A small lever in an eyelash curler turns on this pin about 10,000 times in its life.

Measured from the outer face of the first support:
- first steel support, 0 to 0.8 mm, hole 2.3 mm;
- lever, 4.8 mm wide, in the 5 mm space between the supports, hole 2.3 mm. It bears on the pin through a 0.96 mm thick flat at each of its outer sides;
- second steel support, 5.8 to 6.6 mm, hole 1.7 mm.

Both supports end in a 3.5 mm radius round the holes. The pin's ends should stay inside that outline and be smooth to the touch.

The lever loads the pin with about 85 N. It must still swing freely once the pin is fastened for good, and the supports must not be squeezed together. The supports and lever are already plated when the pin goes in. Expect damp air. Quantity: 500,000 a year.

Fastening must not pinch the lever, so the pin has a shoulder. Its 2.2 mm shank runs 5.8 mm from under the head to the inside of the second support, then steps down to 1.6 mm. Forming the tail clamps that support against the shoulder, and the 5 mm space is kept.

The tail has a 1 mm bore, so it rolls outward with little force. It finishes 2.4 mm across and 0.35 mm high with a rounded edge. The head is a smooth dome, 4 mm across and 1.2 mm high, well inside the 7 mm outline.

I choose 304 stainless, cold headed. It is ductile enough to roll and needs no plating, which would crack when the tail is formed. The lever's flats sit close to the supports, so bending is slight: 42.5 N x 0.98 mm / 1.05 mm³ = 40 MPa. The shank has 0.1 mm of play in the lever.

CAD program (FreeCAD, mm):

```python
"""Rivet."""

import FreeCAD as App
import Part
from FreeCAD import Vector

BRACKET_T = 0.8
CHEEK_GAP = 5
HEAD_D, HEAD_H, HEAD_RIM = 4, 1.2, 0.2
RIVET, STUB = 2.2, 1.6  # the far ear is set against the shoulder, so that setting can't pinch the lever
TAIL_BORE, TAIL_DEPTH, TAIL_D, TAIL_H = 1, 0.5, 2.4, 0.35  # hollow tail, rolled over
CHEEK_Y = CHEEK_GAP / 2 + BRACKET_T

grip = 2 * CHEEK_Y
dome_h = HEAD_H - HEAD_RIM
dome_r = ((HEAD_D / 2) ** 2 + dome_h**2) / (2 * dome_h)  # centred on the rivet's axis
tail_z = -grip - TAIL_H

head = Part.makeCylinder(HEAD_D / 2, HEAD_H).common(Part.makeSphere(dome_r, Vector(0, 0, HEAD_H - dome_r)))
shank = Part.makeCylinder(RIVET / 2, grip - BRACKET_T, Vector(0, 0, BRACKET_T - grip))
stub = Part.makeCylinder(STUB / 2, BRACKET_T, Vector(0, 0, -grip))
tail = Part.makeCylinder(TAIL_D / 2, TAIL_H, Vector(0, 0, tail_z))
bore = Part.makeCylinder(TAIL_BORE / 2, TAIL_H + TAIL_DEPTH, Vector(0, 0, tail_z))

rivet = head.multiFuse([shank, stub, tail]).cut(bore)
tail_edges = [e for e in rivet.Edges if e.BoundBox.ZMax < tail_z + 0.01]
rivet = rivet.makeFillet(0.8 * TAIL_H, tail_edges)

result = rivet
Part.show(result)
```
